- Side plate of a bridge that holds a belt drive's cross shaft above a moving frame. Both sides use the same plate.
- Datum: the shaft's axis, 30 mm in diameter, on the plate's inner face.
- Frame beam: its outer face lies against the plate, its top 210 mm below the axis. Four M16 bolts 250 mm below the axis, at 380, 220 and 40 mm ahead of it and 120 mm behind.
- Bearing inside: two M12 bolts, level, 117 mm apart, flange 14 mm thick.
- Cross beam, 120 wide and 160 high, centred 270 mm ahead and 70 mm below; four M10 screws at ±35 and ±50 mm.
- Two belt rollers on 40 mm posts, 103 mm ahead and behind, 176 mm below; the belt runs 155 mm inside the plate.
- Motor neck, on the left only: box section 120 x 120 x 4 mm, centred on the axis and welded to the outer face.
- Loads: about 2 kN of belt pull downward; on the left an 18 kg motor centred 0.35 m outside.
- Quantity: four a year.

All neighbours but the motor meet one vertical plane, which makes this a flat plate: 15 mm S235, laser-cut, then tapped for the bearing.

Strength does not set the thickness. The motor's 18 x 9.81 x 0.35 = 62 N m enters over its 120 mm neck and bends a strip of that width by about 14 MPa. The rollers load the plate more: each turns a belt strand of about 1 kN through 90 degrees, which pulls its post with 1.4 kN. At 155 mm that is 217 N m, and it bends a strip 100 mm wide by about 58 MPa, a quarter of the yield strength. The bearing's M12 threads do set it, as they need about one diameter of steel.

The outline follows what it carries. Its top stands 90 mm above the axis at the bearing and drops to 30 mm at the cross beam, 20 mm over that beam's upper edge. The lower edge reaches 70 mm down the frame beam and leaves 30 mm under the M16 bolts.

A 45 mm hole lets the shaft through to the motor on the left. On the right it does no harm, and one drawing serves both sides. The roller posts are welded on, and on the left the motor's neck.

The neck's side walls stand 56 to 60 mm from the axis and so cross the mouths of the M12 holes, at 58.5 mm. A weld all round would run into the threads, so it stops 15 mm short of each hole's centre, above and below. The runs along the neck's top and bottom, 120 mm apart, carry the motor's 62 N m alone, with about 0.5 kN each. The holes are tapped before the neck is welded on, as its walls would stop the tap. The bolts must end inside the plate; M12 x 30 on 2.5 mm washers reach 13.5 mm into it.

The model is the bare plate: the roller posts and the motor's neck are pieces of their own, and a comment at the M12 holes gives the gaps in the neck's weld.

The model, in build123d:

```python
"""Cheek. The shaft's axis is at y = -200, z = 2270; y points to the rear, z up. The inner face is x = 0 on the right side, x = 15 on the left."""

from build123d import *

FLANGE_BEARINGS = {30: (148, 80, 117, 16, 14, 31, 42, 44), 40: (175, 100, 144, 16, 15, 36, 51, 56), 50: (197, 115, 157, 19, 16, 40, 55, 66)}
CHEEK_T, NUT_BAR_AT = 15, (-330, 2020)
CHEEK_BOLTS = [(NUT_BAR_AT[0] + y, NUT_BAR_AT[1]) for y in (-250, -90, 90, 250)]
CHEEK = [(-640, 1990), (-20, 1990), (-20, 2360), (-290, 2360), (-400, 2300), (-640, 2300)]
BRIDGE_Y = -470
BRIDGE_Z = 2200
BRIDGE_BOLTS = [(y, z) for y in (-35, 35) for z in (-50, 50)]
SHAFT_A = (-200, 2270)
UP, DOWN, RIGHT, LEFT, REAR, FRONT = (Vector(v) for v in ((0, 0, 1), (0, 0, -1), (1, 0, 0), (-1, 0, 0), (0, 1, 0), (0, -1, 0)))
SIDES = (1, -1)
UNDER_TOP = (Align.CENTER, Align.CENTER, Align.MAX)
CLEARANCE = {5: 5.5, 6: 6.6, 8: 9, 10: 11, 12: 13.5, 16: 17.5, 20: 22}


def facing(spot, way, along=None):
    """A place whose z points the given way; if that is level, its y points up."""
    if along is None:
        along = RIGHT if abs(way.Z) > 0.9 else UP.cross(way)
    return Plane(spot, along, way).location


def plate(plane, corners, t, radius=4, mode=Mode.ADD):
    """A flat outline with rounded corners, t thick from the plane."""
    with BuildSketch(plane) as outline:
        Polygon(*corners, align=None)
        if radius:
            fillet(outline.vertices(), radius)
    extrude(outline.sketch, amount=t, dir=plane.z_dir, mode=mode)


def drill(way, mouths, d, depth):
    """Holes into a face that looks the given way; at a thread's size they are tapped."""
    with Locations(*[facing(mouth, way) for mouth in mouths]):
        Cylinder(d / 2, depth, align=UNDER_TOP, mode=Mode.SUBTRACT)


def bearing_holes(d):
    return [(s * FLANGE_BEARINGS[d][2] / 2, 0) for s in SIDES]


with BuildPart() as cheek:
    plate(Plane.YZ, CHEEK, CHEEK_T, 15)
    drill(RIGHT, [(CHEEK_T, y, z) for y, z in CHEEK_BOLTS], CLEARANCE[16], CHEEK_T)
    drill(RIGHT, [(CHEEK_T, BRIDGE_Y + y, BRIDGE_Z + z) for y, z in BRIDGE_BOLTS], 11, CHEEK_T)
    # Tapped before the motor's neck is welded to the left plate; the neck's weld stops 15 short of each hole's centre, above and below
    drill(RIGHT, [(CHEEK_T, SHAFT_A[0] + y, SHAFT_A[1]) for y, _ in bearing_holes(30)], 12, CHEEK_T)
    drill(RIGHT, [(CHEEK_T, *SHAFT_A)], 45, CHEEK_T)

result = cheek.part
```
